The front-to-back lead screw of a manual wafer stage is held lengthwise at its front. This block guides the rear end, which must stay free to slide. We build 150 stages a year.

Sizes are from the screw's axis and the rear end plane:
- Bush: bronze, 19 mm outside, 6.8 mm bore, 8 mm long, glued in flush with the rear plane. The shaft in front of it is 8 mm thick.
- Slide plate: an ear 15 mm long, its top 28 mm below the axis and its edge 2 mm left of it. M4 screws come up through it 5 and 17 mm right of the axis, 7.5 mm from the rear, and reach 8 mm above it.
- Cover: inner faces 31.8 mm left, 32.3 mm right and 30.8 mm above; bends R1.2 inside. The right side ends 15 mm below the axis. M3 holes on the left, ±22 mm high, 7.5 mm from the rear.
- Moving parts pass 40.5 mm right of the axis.
- Load: 54 N across the screw, from a hand on the front knob.
- 15 to 30 °C.

The screw only needs 54 N of support sideways and must slide, so the block holds a plain bush and no lengthwise stop. The bush's seat is 19 mm wide and 8 mm deep, bored from the rear. In front of it the hole narrows to 16.5 mm, which leaves a 1.25 mm ledge to set the bush against and ample room round the 8 mm shaft.

The block is 15 mm thick, as long as the ear that it stands on. A step reaches 2 mm down beside the ear's edge and places the block sideways. Two M4 threads, 10 mm deep, take the screws from below.

The cover lies directly on the top and both sides. The upper corners have R1.5 to clear its R1.2 bends, and two M3 threads in the left side hold it.

The inner side has a notch 8.8 mm deep, and the rear face two spare M3 holes. The block is milled from 6061-T6 and anodised black.

CAD program (FreeCAD, mm):

```python
"""Y float block.

The origin is on the screw's axis at the block's front face; the rear end plane is at z = 15. x points left, y up and z to the rear.
MIDDLE_Z, MIDDLE_EAR_X, Y_SCREW_X, Y_SCREW_Z and Y_BLOCK_SCREWS are places on the whole stage, where x points right and z up.
"""

import FreeCAD as App
import Part
from FreeCAD import Vector

MIDDLE_Z = 60
LEAD_IN = 0.5
MIDDLE_EAR_X = -178
MIDDLE_EDGE_T = 6
Y_SCREW_X = -176
Y_SCREW_Z = 94
STUB_D = 6.8
FLOAT_BEARING = (STUB_D, 19, 8)  # a bronze bush
FLOAT_SHOULDER_D = 16.5
Y_REAR_T = 15
COVER_T = 1.2
Y_COVER_IN = -33.5
Y_COVER_OUT = 33
Y_COVER_TOP = 32
Y_COVER_BOTTOM = -30
COVER_SCREWS = (-22, 22)
BLOCK_CORNER = 1.5
Y_TOE_L = 2
Y_TOE_H = 7
Y_NOTCH_DEPTH, Y_NOTCH_ENDS, Y_SPARE_HOLES = 10, (-21, 19.5), [(15, 12), (26.5, 12)]
Y_BLOCK_SCREWS = (-171, -159)
PITCH = {2: 0.4, 2.5: 0.45, 3: 0.5, 4: 0.7, 5: 0.8, 6: 1, 8: 1.25}
X, Y, Z = Vector(1, 0, 0), Vector(0, 1, 0), Vector(0, 0, 1)


def drill(shape, places, way, d, depth):
    for place in places:
        shape = shape.cut(Part.makeCylinder(d / 2, depth, place, way))
    return shape


def tap(shape, places, way, size, depth):
    """Tapped blind holes, drilled three pitches deeper."""
    shape = drill(shape, places, way, size, depth)
    return drill(shape, places, way, size - PITCH[size], depth + 3 * PITCH[size])


def bore(shape, place, way, d, depth):
    """A seat with its lead-in."""
    shape = drill(shape, [place], way, d, depth)
    return shape.cut(Part.makeCone(d / 2 + LEAD_IN, d / 2, LEAD_IN, place, way))


def floating_seat(shape, thick):
    shape = drill(shape, [Vector(0, 0, 0)], Z, FLOAT_SHOULDER_D, thick)
    return bore(shape, Vector(0, 0, thick), -Z, *FLOAT_BEARING[1:])


def y_block_blank(thick):
    inner, outer, top = Y_COVER_IN + COVER_T, Y_COVER_OUT - COVER_T, Y_COVER_TOP - COVER_T
    sole, shoulder, toe = MIDDLE_Z + MIDDLE_EDGE_T - Y_SCREW_Z, Y_SCREW_X - MIDDLE_EAR_X, Y_COVER_IN - Y_TOE_L
    corners = [(toe, sole), (shoulder, sole), (shoulder, Y_COVER_BOTTOM), (outer, Y_COVER_BOTTOM), (outer, top),
               (inner, top), (inner, sole + Y_TOE_H), (toe, sole + Y_TOE_H)]
    points = [Vector(x, y, 0) for x, y in corners]
    blank = Part.Face(Part.makePolygon(points + points[:1])).extrude(Z * thick)
    top_corners = [e for e in blank.Edges
                   if abs(e.CenterOfMass.y - top) < 0.01 and abs(e.CenterOfMass.z - thick / 2) < 0.01]
    blank = blank.makeFillet(BLOCK_CORNER, top_corners)
    blank = tap(blank, [Vector(Y_SCREW_X - x, sole, thick / 2) for x in Y_BLOCK_SCREWS], Y, 4, 10)
    return tap(blank, [Vector(outer, y, thick / 2) for y in COVER_SCREWS], -X, 3, 6.5)


block = y_block_blank(Y_REAR_T)
notch_start, notch_end = Y_NOTCH_ENDS
block = block.cut(Part.makeBox(Y_NOTCH_DEPTH, notch_end - notch_start, Y_REAR_T, Vector(Y_COVER_IN, notch_start, 0)))
block = floating_seat(block, Y_REAR_T)
block = tap(block, [Vector(x, y, Y_REAR_T) for x, y in Y_SPARE_HOLES], -Z, 3, 6)

result = block.removeSplitter()
Part.show(result)
```
